- Job: front control panel and top of a motor box, removable for service.
- Box: 122 long, 94 wide, 164 mm high outside. Side walls and rear wall are separate.
- Panel datum: centre line and base top, seen from the front.
- M3 screws into the sides at ±39, heights 15 and 149.
- Potentiometer: M7 bush at 0, 61, with an anti-turn tab 7.8 mm to the left.
- Toggle: M6 bush at +20, 21. Power socket: M8 bush at −20, 21.
- Circuit board: four M3 posts behind the panel at ±27, heights 105 and 135. Adhesive films cover the panel there and round the controls.
- Top, measured from the front face on the centre line: carrying handle on M4 screws at 29 and 99; M3 screw into the rear wall at 114.
- Load: 65 N upward on the handle, at worst all through one leg.
- Dry rooms; 3,000 a year.

Panel and top in one L need a single bend, and every control comes away with the cover for wiring and testing on the bench. I use 1.5 mm DC01, laser-cut, folded with a 1.2 mm inside radius and powder coated.

Lifting loads the top most. Take it as a strip held at the bend and at the rear screw, 114 mm apart, with all 65 N at the front leg: 65 × 29 × 85 / 114 = 1,400 N mm. Across the hole the strip is 89.5 mm wide, so the stress is about 42 MPa, low for this steel.

The control holes are 7.3, 6.2 and 8.2 mm, with a 3 mm hole for the potentiometer's tab. The board's posts are self-clinching in 4.2 mm holes, so no screw heads lift the film in front. The panel ends 0.5 mm above the base, so it can't hang up there before its screws are tight.

The part in FreeCAD (millimetres):

```python
"""Cover."""

import math

import FreeCAD as App
import Part
from FreeCAD import Vector

M3_CLEAR, M4_CLEAR = 3.4, 4.5
CLINCH_M3 = 4.2
BOX_L = 122
BOX_W = 94
BOX_H = 164
SHEET, BEND_R, HEM_GAP = 1.5, 1.2, 0.5
SCREW_Y, SCREW_INSET, TOP_SCREW_X = 39, 15, 114
HANDLE_X = 29
HANDLE_SPAN = 70
HANDLE_FEET = [(HANDLE_X, 0), (HANDLE_X + HANDLE_SPAN, 0)]
PANEL_SCREWS = [(u, v) for v in (SCREW_INSET, BOX_H - SCREW_INSET) for u in (-SCREW_Y, SCREW_Y)]
POT_AT = (0, 61)
TOGGLE_AT = (20, 21)
JACK_AT = (-20, 21)
CONTROL_HOLES = {POT_AT: 7.3, TOGGLE_AT: 6.2, JACK_AT: 8.2}
POT_TAB = 7.8
BOARD_V = 120
BOARD_HOLES = [(u, v) for u in (-27, 27) for v in (-15, 15)]
TOP_HOLES = {(TOP_SCREW_X, 0): M3_CLEAR, **{at: M4_CLEAR for at in HANDLE_FEET}}
PANEL_HOLES = {**CONTROL_HOLES, **{at: M3_CLEAR for at in PANEL_SCREWS},
               (POT_AT[0] - POT_TAB, POT_AT[1]): 3, **{(u, BOARD_V + v): CLINCH_M3 for u, v in BOARD_HOLES}}  # under the films

outer_r = BEND_R + SHEET

# control panel and top
y0 = -BOX_W / 2
bend = Vector(outer_r, y0, BOX_H - outer_r)
diagonal = Vector(-math.sqrt(0.5), 0, math.sqrt(0.5))

p1 = Vector(0, y0, HEM_GAP)
p2 = Vector(0, y0, BOX_H - outer_r)
p3 = Vector(outer_r, y0, BOX_H)
p4 = Vector(BOX_L, y0, BOX_H)
p5 = Vector(BOX_L, y0, BOX_H - SHEET)
p6 = Vector(outer_r, y0, BOX_H - SHEET)
p7 = Vector(SHEET, y0, BOX_H - outer_r)
p8 = Vector(SHEET, y0, HEM_GAP)

profile = Part.Wire([
    Part.LineSegment(p1, p2).toShape(),
    Part.Arc(p2, bend + diagonal * outer_r, p3).toShape(),
    Part.LineSegment(p3, p4).toShape(),
    Part.LineSegment(p4, p5).toShape(),
    Part.LineSegment(p5, p6).toShape(),
    Part.Arc(p6, bend + diagonal * BEND_R, p7).toShape(),
    Part.LineSegment(p7, p8).toShape(),
    Part.LineSegment(p8, p1).toShape(),
])
cover = Part.Face(profile).extrude(Vector(0, BOX_W, 0))

holes = [Part.makeCylinder(d / 2, SHEET, Vector(x, y, BOX_H), Vector(0, 0, -1))
         for (x, y), d in TOP_HOLES.items()]
holes += [Part.makeCylinder(d / 2, SHEET, Vector(0, -u, v), Vector(1, 0, 0))
          for (u, v), d in PANEL_HOLES.items()]
cover = cover.cut(holes)

result = cover
Part.show(result)
```
